Beneath a drone's granule spreader we need a guard that stops granules flying upward off the disc and encloses the drive belt. 20,000 a year.

The origin is on the disc's axis at the deck's underside, z up. The guard fixes under the deck's lower rim, which ends at z = -12.5, with 2.9 mm tapping screws at (±62, -130) and (±61, 61). A 0.5 mm polycarbonate sheet clamped between the two roofs the belt box and tunnel against granules, so the guard's top lies at z = -13. The rim is a circle of 82 mm radius plus a tab from x = -58 to 58, back to y = -150. Pulleys with 39 mm flanges sit at (0, 0) and (24, -112.5), down to z = -26, with a 9 mm belt between them. A 10 mm shaft continues down to the disc, which is 300 mm across with vanes up to z = -36. Granules drop through two openings at radius 24 to 59, each 80° wide, centred on +x and -x; keep those open. Fertiliser is abrasive and damp.

Only 10 mm separates the pulleys from the disc's vanes, so the guard and the belt's floor are one thin moulding. PA6-GF30 resists fertiliser and stays stiff at a 2.2 mm floor. Fitted, that floor clears the pulleys by 1.3 mm and the vanes by 6.5 mm.

Over the disc, a ring starts under the deck's rim and flares to 114 mm radius, which turns granules outward. The belt gets a closed box under the tab and a tunnel 48 mm wide that runs in to the shaft. The tunnel is no wider than the belt needs, so nearly all of both granule openings stays free. An 11 mm hole passes the shaft.

Everything draws straight up and down: walls have 1° of draft, with rounded roots. Outside the ring the upper mould half shapes the box's outer sides, which widen downward, so their wall thins upward from about 2.9 to 2.4 mm. Under the flare only the lower half reaches the box's sides and front corners, and the same slope there would leave an undercut of up to 14 x tan 1° = 0.24 mm. So all outer walls of box and tunnel within the ring narrow downward instead, and are an even 2.4 mm thick in the box and 2.6 mm in the tunnel. In the granule openings the mould halves then meet flat at the guard's top, without a step in the walls. The two rear screws sit in 8 mm wells so that their heads bear close under the rim; the front two go through the ring itself.

The model, in FreeCAD:

```python
"""Spreader skirt. The flared guard over the disc; it also boxes in the belt.

Drawn 0.5 mm higher than it sits: its top is at z = -12.5 here, and at -13 when fitted.
"""

import math
import FreeCAD as App
import Part
from FreeCAD import Vector


def tan(a):
    return math.tan(math.radians(a))


SIDES = (1, -1)
Z = Vector(0, 0, 1)
ROOT_R = 1.2  # in the inside corners of mouldings, about half a wall
DECK_DROP = -12.5
TAB_X = 58
TAB_Y = -150
BELT_ANGLE = -78
CASING_SCREWS, SKIRT_SCREWS = [(s * 62, -130) for s in SIDES], [(s * 61, 61) for s in SIDES]


def outline(sides, z, radius, inset):
    """A wire of an oblong (x0, x1, y0, y1) with round corners, moved in by inset."""
    x0, x1, y0, y1 = sides
    r = radius - inset
    # the corner centres stay put, whatever the inset
    left, right = x0 + radius, x1 - radius
    front, back = y0 + radius, y1 - radius
    x0, x1, y0, y1 = x0 + inset, x1 - inset, y0 + inset, y1 - inset
    return Part.Wire([
        Part.LineSegment(Vector(left, y0, z), Vector(right, y0, z)).toShape(),
        Part.makeCircle(r, Vector(right, front, z), Z, 270, 360),
        Part.LineSegment(Vector(x1, front, z), Vector(x1, back, z)).toShape(),
        Part.makeCircle(r, Vector(right, back, z), Z, 0, 90),
        Part.LineSegment(Vector(right, y1, z), Vector(left, y1, z)).toShape(),
        Part.makeCircle(r, Vector(left, back, z), Z, 90, 180),
        Part.LineSegment(Vector(x0, back, z), Vector(x0, front, z)).toShape(),
        Part.makeCircle(r, Vector(left, front, z), Z, 180, 270),
    ])


def prism(sides, z0, z1, draft=0, radius=0, inset=0):
    """An outline drawn from z0 to z1, narrowing by its draft."""
    ends = [outline(sides, z, radius, inset + abs(z - z0) * tan(draft)) for z in (z0, z1)]
    return Part.makeLoft(ends, True, True)


def rounded(solid, radius):
    """A prism with the edges of its lower end rounded."""
    low = min(e.CenterOfMass.z for e in solid.Edges)
    return solid.makeFillet(radius, [e for e in solid.Edges if e.CenterOfMass.z < low + 0.01])


def peg(at, d, z0, z1, draft=0):
    """A round of d at z0, narrowing toward z1 by its draft."""
    base = Vector(at[0], at[1], z0)
    high = z1 - z0
    if not draft:
        return Part.makeCylinder(d / 2, high, base)
    cone = Part.makeCone(d / 2, d / 2 - high * tan(draft), high, base)
    # the seam faces the middle of the part
    return cone.rotated(base, Z, 180) if at[0] > 0 else cone


SKIRT_Z = -29
BELT_BOX, BELT_TUNNEL = (-TAB_X, TAB_X, TAB_Y, -64), (-24, 100, -24, 24)

# within the ring the lower mould half shapes the outer walls, so they narrow downward
flare = prism(BELT_BOX, SKIRT_Z, DECK_DROP, 1, 10, -0.3)
flare = flare.cut(Part.makeCone(112, 90, DECK_DROP - SKIRT_Z, Vector(0, 0, SKIRT_Z)))
box = prism(BELT_BOX, DECK_DROP, SKIRT_Z, 1, 10)
tunnel = prism(BELT_TUNNEL, DECK_DROP, SKIRT_Z, 1, 23).rotated(Vector(), Z, BELT_ANGLE)

# (radius, z), revolved about z from within the belt box
profile = [(79, DECK_DROP), (79, DECK_DROP - 2.5), (91, DECK_DROP - 2.5), (110, SKIRT_Z), (114, SKIRT_Z), (113.9, SKIRT_Z + 0.8), (92, DECK_DROP)]
points = [Vector(0, -r, z) for r, z in profile]
ring = Part.Face(Part.makePolygon(points + points[:1])).revolve(Vector(), Z, 360)

bosses = [peg(at, 13, SKIRT_Z, DECK_DROP, 1) for at in CASING_SCREWS]
skirt = flare.multiFuse([box, tunnel, ring] + bosses).removeSplitter()

box_room = rounded(prism(BELT_BOX, SKIRT_Z + 2.2, DECK_DROP, -1, 10, 2.6), ROOT_R)
tunnel_room = rounded(prism(BELT_TUNNEL, SKIRT_Z + 2.2, DECK_DROP, -1, 23, 2.8), ROOT_R)
skirt = skirt.cut(box_room)
skirt = skirt.cut(tunnel_room.rotated(Vector(), Z, BELT_ANGLE)).removeSplitter()

bores = [peg((0, 0), 11, SKIRT_Z, SKIRT_Z + 2.2)]
bores += [peg(at, 8, SKIRT_Z, DECK_DROP - 2.5, 1) for at in CASING_SCREWS]
bores += [peg(at, 3.3, DECK_DROP - 2.5, DECK_DROP) for at in CASING_SCREWS + SKIRT_SCREWS]
for bore in bores:
    skirt = skirt.cut(bore)

result = skirt.removeSplitter()
Part.show(result)
```
